- Frame of a syringe pump. Eight stand in a row at 58 mm pitch on a sheet tray: 1,600 a year.
- Datum: pump's middle, rear face of the tray's wall (y = 0), tray floor (z = 0). The inside bend there has 2 mm radius. The wall has an opening 38 mm wide above z = 12 mm.
- In front: a valve, 36 mm wide, z = 106 to 150, axis at z = 130 mm. Its inner spring pushes it forward with 80 N. A 16 mm gear motor turns it from behind, and a 2 mm pin 9 mm below the axis limits it.
- The syringe hangs under the valve at y = -14 mm.
- An arm, 10 mm high, moves the plunger 30 mm; its top face is at z = 56 mm when raised. Its front is 10 mm wide. It slides on an 8 mm rod at y = 15 mm with a bush 20 mm long, which reaches 2 mm above the arm.
- NEMA 11 screw motor, shaft down, at y = 35 mm. Plunger force 30 N.
- An inductive home switch, M4 x 0.5, sits in the pump's frame at x = 8.5 mm, y = 12.5 mm and looks down at the arm, 0.4 mm above it when raised.
- Two M4 screws hold the pump from under the tray, at x = -13 and 13 mm, y = 11 mm.

Valve, rod and screw must stay in line while 30 N act between them, so one milled piece of 6061-T6 holds all three. Anodising protects it from drips.

An 8 mm wall carries the valve in front and its motor behind. Two M3 screws take the spring's 80 N, 40 N each. At 40 mm wide, the wall overlaps the tray's opening by 1 mm on each side.

A shelf at z = 58 mm carries the screw motor. The foot is 8 mm high, so the 20 mm bush has 58 - 8 - 20 = 30 mm to move, and shelf and foot are its stops. The rod is pressed into both. Before the bush's friction is added, the shelf sees about 4 MPa: 30 N x 22.5 mm on a 6 mm section with 30 mm left beside the rod's and switch's holes.

The arm passes through a slot 10.6 mm wide, with 0.3 mm free on each side. Rod and screw, 20 mm apart, keep it from turning. The slot's corners have a radius of 2 mm, so that the upper ones start at z = 56 mm, level with the raised arm's top, and keep this gap whole. A radius of 3.2 mm would start at z = 54.8 mm and leave the arm's top edges only 0.07 mm, which milling tolerances can use up. A 3 x 3 mm step at the lower front edge clears the tray's bend.

The model, in CadQuery:

```python
"""Pump body."""

import cadquery as cq

SIDES = (-1, 1)
CLEAR = {2: 2.4, 2.5: 2.9}
TIGHT = -0.03
PIN_TIGHT = -0.02
SWITCH_D = 4
PUMP_W, PUMP_D, PUMP_H, PUMP_WALL, PUMP_FOOT, SHELF_Z, SHELF_TOP = 40, 50, 150, 8, 22, 58, 64
PUMP_BOLTS = [(-13, 11), (13, 11)]
PUMP_ROD_D = 8
PUMP_ROD_Y = 15
PUMP_SCREW_Y = 35
STROKE = 30
ARM_Z, TONGUE_W = 46, 10
PLUG_Z = 130
KEY_PIN_R = 9
VALVE_BOLTS = [(-14, PLUG_Z), (14, PLUG_Z)]
PUMP_SWITCH = (8.5, 12.5)
NEMA = {11: (28, 32, 23, 2.5, 22)}  # side, length, hole pitch, thread, boss
GEARED = {16: (36, 4, 14, 3, 5.5, 2)}  # length, shaft, its length, across flats, screw radius, thread


def sunk(body, plane, points, d):
    return body.copyWorkplane(plane).pushPoints(points).cskHole(CLEAR[d], 2.24 * d + 0.1, 90)  # for ISO 10642


slot_z = ARM_Z - STROKE - 4

body = (
    cq.Workplane("YZ")
    .polyline([
        (3, 0), (PUMP_FOOT, 0), (PUMP_FOOT, PUMP_WALL), (PUMP_WALL, PUMP_WALL),
        (PUMP_WALL, SHELF_Z), (PUMP_D, SHELF_Z), (PUMP_D, SHELF_TOP), (PUMP_WALL, SHELF_TOP),
        (PUMP_WALL, PUMP_H), (0, PUMP_H), (0, 3), (3, 3),
    ])
    .close()
    .extrude(PUMP_W / 2, both=True)
)

slot = (
    cq.Workplane("XZ")
    .center(0, (slot_z + SHELF_Z) / 2)
    .rect(TONGUE_W + 0.6, SHELF_Z - slot_z)
    .extrude(-PUMP_WALL)
    .edges("|Y")
    .fillet(2)  # at most, to clear the raised arm's top edges
)
body = body.cut(slot)

# Foot
foot = cq.Workplane("XY", origin=(0, 0, PUMP_WALL))
body = body.copyWorkplane(foot).pushPoints(PUMP_BOLTS).hole(4, PUMP_WALL)

# Shelf: rod, motor and switch
shelf = cq.Workplane("XY", origin=(0, 0, SHELF_TOP))
shelf_t = SHELF_TOP - SHELF_Z
body = body.copyWorkplane(shelf).pushPoints([(0, PUMP_ROD_Y)]).hole(PUMP_ROD_D + TIGHT, SHELF_TOP)
body = body.copyWorkplane(shelf).pushPoints([(0, PUMP_SCREW_Y)]).hole(NEMA[11][4] + 0.5, shelf_t)

# The smallest motors hang on two screws
half = NEMA[11][2] / 2
motor = cq.Workplane("YX", origin=(0, PUMP_SCREW_Y, SHELF_Z))
body = sunk(body, motor, [(-half, half), (half, -half)], NEMA[11][3])

body = body.copyWorkplane(shelf).pushPoints([PUMP_SWITCH]).hole(SWITCH_D, shelf_t)

# Wall: valve and its geared motor
wall = cq.Workplane("XZ")
body = body.copyWorkplane(wall).pushPoints(VALVE_BOLTS).hole(3, PUMP_WALL)
body = body.copyWorkplane(wall).pushPoints([(0, PLUG_Z)]).hole(4.5, PUMP_WALL)
body = body.copyWorkplane(wall).pushPoints([(0, PLUG_Z - KEY_PIN_R)]).hole(2 + PIN_TIGHT, PUMP_WALL)
body = sunk(body, wall, [(s * GEARED[16][4], PLUG_Z) for s in SIDES], GEARED[16][5])

result = body
```
